- Covers the service window through which a fitter reaches a shaft coupling, and holds the end of a sealing strip.
- Datum: the lower end of the motor housing's front face, on the centre line.
- Housing face: 56 mm wide. At 44 mm a flange rises 4 mm.
- Window: 18.5 to 42 mm, 24 mm wide.
- M3 threads at 5 mm, ±11.5, and at 32 mm, ±18.
- The strip is 36 mm wide and 0.08 mm thick. It comes over the lower edge and ends at 10 mm, with holes at the first pair of threads.
- Dust must stay out. Opened only for service.
- Yearly need: 200.

The lid has two jobs on one face: lie flat around the window and hold a strip that covers only part of that face. Without relief it would rock on the strip's edge. So its underside has a recess as deep as the strip, 0.08 mm, 38 mm wide and running 14 mm in. The lid then seats on the housing all round the window, and the first two screws pass through the strip's holes and keep it from pulling out.

I mill it from 6061-T6 plate, since a recess this shallow needs a cutter. It is 43.8 mm long, 0.2 mm short of the flange, and overlaps the window's upper end by 1.8 mm. At 52 mm wide it stays 2 mm inside the housing's sides.

At 3 mm thick it lies below the 4 mm flange and still takes countersunk M3 heads, so nothing stands proud.

The model, in build123d:

```python
"""Z coupling lid. Closes the coupling's window and clamps the strip's upper end."""

from types import SimpleNamespace as Sizes
from build123d import *

ZP = (0, 0, 1)
BOTH = (-1, 1)
BELOW = (Align.CENTER, Align.CENTER, Align.MAX)
CUT = Mode.SUBTRACT
CLEARANCE = {2: 2.4, 3: 3.4, 4: 4.5, 5: 5.5, 6: 6.6}
MILL_CORNER = 5.5
Z_HALF = 28
Z_STRIP_WIDTH = 36
Z_HOUSING = 62
Z_FLANGE = 18
Z_LID_HALF, Z_LID_THICK, Z_LID_SCREWS = 26, 3, ((5, 11.5), (32, 18))
Z_SADDLE = Sizes(half=27, width=Z_HALF, top=14, bar_y=19, plate=5.5, floor=2.5, plate_x=18, ear_x=34.5, ear_z=6, ear_screw=(31, 23.5), lift_x=0, lift_z=6.5, hold_x=39, frame_x=46, frame_y=27, frame_z=11, roof=9, corner=6)
Z_SADDLE.axle, Z_AXLE_SCREW = 47, 4  # set screws keep the lift rollers' axle in the saddle
Z_SADDLE.strip = Sizes(thick=0.08, bend=30, lift=11.2, foot=1)  # one long wave, bent to 250 MPa, 300 if it is drawn tight


def facing(point, way):
    return Plane(point, z_dir=way).location


def block(x, y, z, mode=Mode.ADD):
    """A box between limits."""
    spans = [sorted(v) if isinstance(v, tuple) else (-v, v) for v in (x, y, z)]
    with Locations(tuple(a for a, _ in spans)):
        Box(*(b - a for a, b in spans), align=Align.MIN, mode=mode)


def oblong(u0, u1, v0, v1, radius=0):
    return [(u0, v0, radius), (u1, v0, radius), (u1, v1, radius), (u0, v1, radius)]


def outline(corners):
    """A sketch through corners (u, v) or (u, v, fillet radius)."""
    with BuildSketch(mode=Mode.PRIVATE) as sketch:
        Polygon(*(c[:2] for c in corners), align=None)
        for u, v, radius in (c for c in corners if len(c) > 2 and c[2]):
            fillet(sketch.vertices().sort_by_distance((u, v, 0))[0], radius)
    return sketch.sketch


def prism(plane, corners, start, end, mode=Mode.ADD):
    extrude(plane.offset(start) * outline(corners), amount=end - start, dir=plane.z_dir, mode=mode)


def drill(points, way, d, depth):
    with Locations(*(facing(p, way) for p in points)):
        Cylinder(d / 2, depth, align=BELOW, mode=CUT)


def cone(points, way, mouth, d):
    with Locations(*(facing(p, way) for p in points)):
        Cone(d / 2, mouth / 2, (mouth - d) / 2, align=BELOW, mode=CUT)


def countersink(points, way, m, depth):
    """For ISO 10642 heads."""
    drill(points, way, CLEARANCE[m], depth)
    cone(points, way, 2.24 * m, CLEARANCE[m])


def pair(offset, middle=0):
    return (middle - offset, middle + offset)


def z_lid_holes(z, start=0):
    return [(start + x, s * y, z) for x, y in Z_LID_SCREWS for s in BOTH]


with BuildPart() as lid:
    block((0, Z_HOUSING - Z_FLANGE - 0.2), Z_LID_HALF, (0, Z_LID_THICK))
    prism(Plane.XY, oblong(-10, 2 * Z_LID_SCREWS[0][0] + 4, *pair(Z_STRIP_WIDTH / 2 + 1), MILL_CORNER), 0, Z_SADDLE.strip.thick, CUT)
    countersink(z_lid_holes(Z_LID_THICK), ZP, 3, Z_LID_THICK)

result = lid.part
```
